In a vacuum furnace for evaporating metal, the crucible hangs by its lip. This part is the seat, and it also centres the furnace in its water jacket.

- Furnace wall: 77 mm bore, 0.25 mm thick, with four notches 6.4 mm wide, open to the front, at 45, 135, 225 and 315 degrees. Their floors are the datum.
- Water jacket: 81 mm bore; allow about 0.5 mm of play.
- Crucible: 54 mm across under a flat lip of 72 mm. With its charge it brings 10 N.
- Live heater: 62.1 mm across, ending 0.5 mm behind the datum and growing 0.4 mm forwards. It must stay 1 mm from earthed metal and clear of the lip.
- Rails end 1.2 mm behind the datum and need that room to grow.
- Gloved staff must get a blade under the lip from the front.
- Metal vapour should be kept out of the heater space.
- Up to 1,600 °C, 1e-10 mbar; 60 a year, no press tools.

A flat ring does all of this, laser-cut from 1 mm tantalum sheet, which stands 1,600 °C in vacuum. Its flat underside leaves the rails their 1.2 mm.

The 66 mm bore gives the crucible's lip a seat 3 mm wide and stays 1.95 mm outside the live heater. With the ring 1 mm thick, the lip lies 1.5 mm ahead of the heater's end, and 1.1 mm once the heater has grown.

Four lugs, 6 mm wide, rest in the wall's notches and carry 2.5 N each. They reach 39.9 mm radius, so their corners stop about 0.5 mm from the jacket and centre the furnace without a tight fit.

Between the lugs, four notches 8 mm wide are cut in from the rim to 34.5 mm radius. A blade lowered outside the lip can hook 1.5 mm under it there. Another 1.5 mm of seat remains inside each notch, so the lip still lies on metal all the way round and shuts off most of the vapour.

The part in OpenSCAD (millimetres):

```openscad
// Top ring. The lip lies on it outside the tip heater; a blade gets under the lip at the notches.

$fn = 192;

ROD_ANGLES = [45, 135, 225, 315];
PLATE_D = 76.8;
TOP_BORE = 66;
TOP_T = 1;
LUG_R = 39.9;
TOP_LUG_W = 6;
PRY_R = 34.5;
PRY_W = 8;
PRY_ANGLES = [0, 90, 180, 270];

module tabs(r0, r1, width, angles) {
    for (a = angles)
        rotate(a)
            translate([r0, -width / 2])
                square([r1 - r0, width]);
}

// A disc with lugs and notches.
module rim() {
    difference() {
        union() {
            circle(d = PLATE_D);
            tabs(0, LUG_R, TOP_LUG_W, ROD_ANGLES);
        }
        tabs(PRY_R, PLATE_D, PRY_W, PRY_ANGLES);
    }
}

linear_extrude(TOP_T)
    difference() {
        rim();
        circle(d = TOP_BORE);
    }
```
